Upper half of a lined DN100 butterfly valve's split body, 2,000 a year. From the valve's centre, pipe along y, stem up z, split at z=0, in mm:
- Lower half: M10x30 screws at x ±77.5, 5x14 dowels at x ±64, y 17.
- Liner: 108 barrel, 156 flanges with backs at y ±23.
- Rubber band: 2 thick to y ±19, 7.5 thick to ±7, squeezed 10% and 20%.
- Pipe bolts: eight M16 on 180 or 5/8 inch on 190.5, astride the stem.
- Stem: 18, then 16 above 71.5; it must not blow out.
- 31.95 pad; 1.4 kN springs seated at 79; 18x15 bush from 153; 23.9x7 bushing from 168.5 under a 26 circlip; operator at 179 on four M8, 70 circle.
- Back (+y): M3 earthing plunger at z 136; 2 mm plate pins at x/z -7/118 and 7/154.

Pad side load: 4.5 kN; operator: 75 N m. Acid splashes.

The half must hold liner, seals and operator in line, and nothing wets it from inside. Ductile iron, sand cast and powder coated, suits 2,000 a year. Walls lean by 1.5° so that the pattern draws.

Two rims joined by a ring leave an open channel, which saves iron. The pattern, drawn along y, cannot shape it, nor the waists at the top flange's ±x sides: sand cores form these. Behind the rubber's crown the ring is 6 mm thick. The band's seats are bored to radius 55.8 and 60: 1.8 mm of room for 2 mm of rubber, and 6 for 7.5, which gives the squeeze asked for. The end lands stand at y ±22.9, leaving the liner 0.1 mm a side.

The pad slides in a 32 mm pocket with a 30° lead-in. Above it the neck's bore is 17 mm, so the 18 mm journal cannot escape. Two slotted ears and the rims' notches, 21 mm wide, pass both bolt patterns. The dowel holes are 5.02 mm, a sliding fit; both lie behind the middle, so the halves cannot be joined the wrong way round. The top flange is 12 mm thick, with a lobe round each bolt.

The model, in build123d:

```python
"""Upper body."""

import functools
import math
from build123d import *

FACE_R, FACE_Y = 78, 26
LINING = 3
FLANGE_ROOT = 1.5  # radius at the flanges' roots and on the body's lips
SEAT_R = 51  # the liner's spherical seat
BARREL_R = SEAT_R + LINING
STEM_D = 16
DRAFT, EDGE_ROUND, ROOT_ROUND = 1.5, 1.5, 3
RIM_R, RIM_Y, CHANNEL_Y = 85.5, 22, 14.5
CHANNEL_R = 66
LAND_R, LAND_Y = FACE_R - 1, FACE_Y - LINING - 0.1  # machined land under each liner flange
SERRATIONS, SERRATION_DEEP = (62, 67, 72), 0.5
LIP_R = BARREL_R + 0.2
LEDGE_R, LEDGE_Y = BARREL_R + 1.8, 19.5  # under the rubber band's sides
GROOVE_R, GROOVE_Y = BARREL_R + 6, 12.5  # under its crown
BOLTS, SLOT_W, SLOT_IN, SLOT_OUT = 8, 21, 89.5, 96
BOLT_ANGLE = 180 / BOLTS
EAR_AT, EAR_R, EAR_T = 93, 20, 7
EAR_X, EAR_Z = EAR_AT * math.sin(math.radians(BOLT_ANGLE)), EAR_AT * math.cos(math.radians(BOLT_ANGLE)) + EAR_R
NECK_W, NECK_Y, NECK_ROUND, BOTTOM_Z = 30, 15.5, 2, 100
POCKET_D, POCKET_Z, POCKET_WALL = 32, 79, 5  # H7, for the thrust pad and its springs
LUG_X, LUG_T, LUG_CROWN = 87, 9, 25
SCREW_X = 77.5
SCREW_HOLE_D = 10.5
SPOT_D, SPOT_H = 18, 0.5  # spot-faced seats for head and nut
DOWELS = ((-64, 17), (64, 17))
DOWEL_D = 5
DOWEL_HOLE_L = 8.5
DOWEL_PLAY = 0.02
SPLIT_BREAK = 0.4  # on the split's edges that pass liner and rubber band
TOP_Z, TOP_T, TOP_PCD, TOP_HOLE_D = 179, 12, 70, 9
LOBE_R, WAIST_R = 10.5, 20
LOBE_XY = TOP_PCD / 2 * math.sqrt(0.5)
WAIST_AT = LOBE_XY + math.sqrt((LOBE_R + WAIST_R) ** 2 - LOBE_XY**2)
BREAK = 0.5
ENTRY_SLOPE = math.tan(math.radians(30))  # lead-ins for pads, bearings and the top bushing
MOUTH_L = 3
BEARING_WALL = 1
NECK_BORE = STEM_D + 1
CLIP_D, CLIP_GROOVE_D, CLIP_GROOVE_W, CLIP_Z = 26, 27.2, 1.3, TOP_Z - 3.3  # DIN 472 26 x 1.2
BUSH_D, BUSH_L = 24, 7  # smaller than the circlip's bore, so that the O-ring round the bushing passes the circlip's groove untouched
BUSH_Z, STEP_Z = CLIP_Z - 0.2 - BUSH_L, CLIP_Z - 0.5
NECK_BEARING_D, NECK_BEARING_L = STEM_D + 2 * BEARING_WALL, 15
NECK_BEARING_Z = BUSH_Z - 0.5 - NECK_BEARING_L
PLUNGER_D = 3
PLATE_Z = 136
PIN_D = 2
PIN_HOLE_L = 5.5
PINS = ((-7, -18), (7, 18))  # x and z from the plate's middle
SLOPE = math.tan(math.radians(DRAFT))
UP = (Align.CENTER, Align.CENTER, Align.MIN)


def cast_plate(outline, thickness):
    """A plate that rises from its outline toward -y, with draft and rounded edges."""
    with BuildPart() as plate:
        extrude(outline, thickness, dir=(0, -1, 0))
        draft([f for f in faces() if abs(f.normal_at().Y) < 0.5], Plane.XZ.offset(-outline.center().Y), DRAFT)
        fillet(edges().group_by(Axis.Y)[0], EDGE_ROUND)
    return plate.part


def drafted_slab(low, high):
    """All between two heights at y = 0, closing in by the draft to either side."""
    lean = RIM_R * SLOPE
    with BuildPart() as slab:
        with BuildSketch(Plane.YZ):
            Polygon((0, low), (RIM_R, low + lean), (RIM_R, high - lean), (0, high), (-RIM_R, high - lean), (-RIM_R, low + lean), align=None)
        extrude(amount=2 * RIM_R, both=True)
    return slab.part


@functools.cache
def rim():
    with BuildSketch(Plane.XZ.offset(CHANNEL_Y)) as outline:
        Circle(RIM_R)
        with PolarLocations(SLOT_IN, BOLTS, BOLT_ANGLE):
            Circle(SLOT_W / 2, mode=Mode.SUBTRACT)
        fillet([v for v in vertices() if abs(v.Y) > 1], 2.5)
    with BuildPart() as flange:
        add(cast_plate(outline.sketch, RIM_Y - CHANNEL_Y))
        fillet(edges().group_by(Axis.Y)[-1], EDGE_ROUND / 2)
    return flange.part


def ear_root(wall):
    """The section of the blend on an ear's front face, where it meets a wall at x = wall."""
    with BuildSketch() as blend:
        with Locations((wall + ROOT_ROUND, -EAR_T / 2 - ROOT_ROUND)):
            Rectangle(ROOT_ROUND + 1, ROOT_ROUND + 1, align=(Align.MAX, Align.MIN))
            Circle(ROOT_ROUND + 0.1, mode=Mode.SUBTRACT)
    return blend.sketch


def ears(web_z):
    """The front half of two slotted ears and of the web that ties them to the neck."""
    with BuildSketch(Plane.XZ) as outline:
        Rectangle(2 * EAR_X, web_z, align=(Align.CENTER, Align.MIN))
        with PolarLocations(0, 2, 90 - BOLT_ANGLE, 4 * BOLT_ANGLE):
            SlotCenterPoint((EAR_AT / 2, 0), (EAR_AT, 0), 2 * EAR_R)
            SlotCenterPoint(((SLOT_IN + SLOT_OUT) / 2, 0), (SLOT_OUT, 0), SLOT_W, mode=Mode.SUBTRACT)
        Circle(LIP_R + 5, mode=Mode.SUBTRACT)
        if web_z < EAR_Z:
            fillet([v for v in vertices() if abs(v.Y - web_z) < 0.01], 2 * ROOT_ROUND)
    spread = BOLT_ANGLE + math.degrees(math.asin((EAR_R - ROOT_ROUND) / CHANNEL_R))
    with BuildPart() as pair:
        extrude(Pos(Z=CHANNEL_R) * ear_root(NECK_W / 2 - EAR_T * SLOPE), web_z - CHANNEL_R - NECK_ROUND)
        mirror(about=Plane.YZ)
        add(cast_plate(outline.sketch, EAR_T / 2))
        revolve(Rot(Y=-90 - spread) * ear_root(CHANNEL_R), Axis.Y, 2 * spread)
    return pair.part


def neck(stock):
    """The square neck and its four-lobed flange."""
    edge, under = NECK_W / 2 - NECK_Y * SLOPE, TOP_Z - TOP_T
    blend = LOBE_XY + (WAIST_AT - LOBE_XY) * LOBE_R / (LOBE_R + WAIST_R)
    with BuildPart() as column:
        with BuildSketch(Plane.XY.offset(TOP_Z + stock)):
            Rectangle(2 * blend, 2 * LOBE_XY)
            Rectangle(2 * LOBE_XY, 2 * blend)
            with PolarLocations(WAIST_AT, 4):
                Circle(WAIST_R, mode=Mode.SUBTRACT)
            with PolarLocations(TOP_PCD / 2, 4, 45):
                Circle(LOBE_R)
        extrude(amount=-2 * TOP_T)
        add(drafted_slab(under - LOBE_XY * SLOPE, 2 * TOP_Z), mode=Mode.INTERSECT)
        fillet([e for e in edges() if e.bounding_box().max.Z < under + 1 and e.geom_type != GeomType.LINE], EDGE_ROUND)
        with BuildSketch(Plane.XY.offset(CHANNEL_R)):
            Polygon((edge, -NECK_Y), (NECK_W / 2, 0), (edge, NECK_Y), (-edge, NECK_Y), (-NECK_W / 2, 0), (-edge, -NECK_Y), align=None)
            fillet([v for v in vertices() if abs(v.Y) > 1], NECK_ROUND)
        extrude(amount=TOP_Z - CHANNEL_R)
        fillet([e for e in edges() if abs(e.center().Z - under) < 1 and max(abs(e.center().X), abs(e.center().Y)) < NECK_Y + 1], ROOT_ROUND)
    return column.part


def foot():
    """The lower half's short, blind boss."""
    with BuildSketch(Plane.XZ) as outline:
        Rectangle(NECK_W, BOTTOM_Z, align=(Align.CENTER, Align.MIN))
    with BuildPart() as boss:
        add(cast_plate(outline.sketch, NECK_Y))
        mirror(about=Plane.XZ)
    return boss.part


def body_casting(upper, stock=0):
    """A body half above its split, with stock on the split, the bore, the lands, the screw seats and the top."""
    with BuildPart() as casting:
        add([rim(), ears(EAR_Z if upper else BOTTOM_Z - 1)])
        with BuildSketch():
            Polygon((0, 0), (0, -LAND_Y - stock), (LAND_R - 0.5, -LAND_Y - stock), (LAND_R, -CHANNEL_Y), (CHANNEL_R, -CHANNEL_Y), (CHANNEL_R, 0), align=None)
            fillet(vertices().sort_by_distance((CHANNEL_R, -CHANNEL_Y))[0], ROOT_ROUND)
        revolve(axis=Axis.Y)
        mirror(about=Plane.XZ)
        add(neck(stock) if upper else foot())
        with BuildSketch(Plane.YZ):
            Rectangle(POCKET_D / 2 + POCKET_WALL, POCKET_Z + POCKET_WALL, align=Align.MIN)
            fillet(vertices().sort_by_distance((0, 0))[-1], POCKET_WALL)
        revolve(axis=Axis.Z)
        with BuildSketch():  # screw lugs, crowned between the rims
            SlotOverall(2 * LUG_X, 2 * LUG_CROWN)
            Rectangle(2 * LUG_X + 2, 2 * CHANNEL_Y, mode=Mode.INTERSECT)
        extrude(amount=LUG_T - SPOT_H, both=True)
        with GridLocations(2 * SCREW_X, 0, 2, 1):
            Cylinder(SPOT_D / 2, LUG_T + stock, align=UP)
        with BuildSketch(Plane.XZ):  # blends at the lugs' roots
            Circle(CHANNEL_R - 0.1)
            Rectangle(2 * SCREW_X, 2 * (LUG_T - SPOT_H) - 0.2)
            fillet([v for v in vertices() if abs(v.X) < CHANNEL_R], ROOT_ROUND)
        extrude(amount=NECK_Y, both=True)
        with BuildSketch():
            Polygon((0, -FACE_Y), (LIP_R - stock, -FACE_Y), (LIP_R - stock - FACE_Y * SLOPE, 0), (LIP_R - stock, FACE_Y), (0, FACE_Y), align=None)
        revolve(axis=Axis.Y, mode=Mode.SUBTRACT)
        split(bisect_by=Plane.XY.offset(-stock))
    return casting.part


def body_half(upper):
    """The machining that both halves share."""
    with BuildPart() as half:
        add(body_casting(upper))
        with BuildSketch():
            for r, y in ((LIP_R, FACE_Y), (LEDGE_R, LEDGE_Y), (GROOVE_R, GROOVE_Y)):
                Rectangle(r, 2 * y, align=(Align.MIN, Align.CENTER))
        revolve(axis=Axis.Y, mode=Mode.SUBTRACT)
        fillet([e for e in edges().filter_by(GeomType.CIRCLE) if abs(e.radius - LIP_R) < 0.01 and abs(e.center().Y) > RIM_Y], FLANGE_ROOT)
        chamfer([e for e in edges().group_by(Axis.Z)[0] if abs(e.center().X) < LAND_R - 1], SPLIT_BREAK)
        with BuildSketch():
            with Locations([(r, side * LAND_Y) for r in SERRATIONS for side in (-1, 1)]):
                RegularPolygon(SERRATION_DEEP, 4)
        revolve(axis=Axis.Y, mode=Mode.SUBTRACT)
        Cylinder(POCKET_D / 2, POCKET_Z, align=UP, mode=Mode.SUBTRACT)
        with Locations((0, 0, BARREL_R)):
            Cone(POCKET_D / 2 + MOUTH_L * ENTRY_SLOPE, POCKET_D / 2, MOUTH_L, align=UP, mode=Mode.SUBTRACT)
        with GridLocations(2 * SCREW_X, 0, 2, 1):
            Cylinder(SCREW_HOLE_D / 2, LUG_T, align=UP, mode=Mode.SUBTRACT)
        with Locations(*DOWELS):
            Hole((DOWEL_D + upper * DOWEL_PLAY) / 2, DOWEL_HOLE_L)
    return half.part


with BuildPart() as body:
    add(body_half(True))
    fillet(faces().sort_by(Axis.Z)[-1].outer_wire().edges(), EDGE_ROUND)
    Hole(NECK_BORE / 2)
    for size, top, floor in ((NECK_BEARING_D, BUSH_Z, NECK_BEARING_Z), (BUSH_D, STEP_Z, BUSH_Z)):
        with Locations((0, 0, top)):
            CounterSinkHole(size / 2, size / 2 + BREAK, top - floor, 60)
    with Locations((0, 0, TOP_Z)):
        Hole(CLIP_D / 2, TOP_Z - STEP_Z)
        with PolarLocations(TOP_PCD / 2, 4, 45):
            Hole(TOP_HOLE_D / 2, 2 * TOP_T)
    with Locations((0, 0, CLIP_Z)):
        Cylinder(CLIP_GROOVE_D / 2, CLIP_GROOVE_W, align=UP, mode=Mode.SUBTRACT)
    with Locations(Location((0, NECK_Y, PLATE_Z), (-90, 0, 0))):
        Hole(PLUNGER_D / 2, NECK_Y)
    with Locations([Location((x, NECK_Y, PLATE_Z + z), (-90, 0, 0)) for x, z in PINS]):
        Hole(PIN_D / 2, PIN_HOLE_L)

result = body.part
```
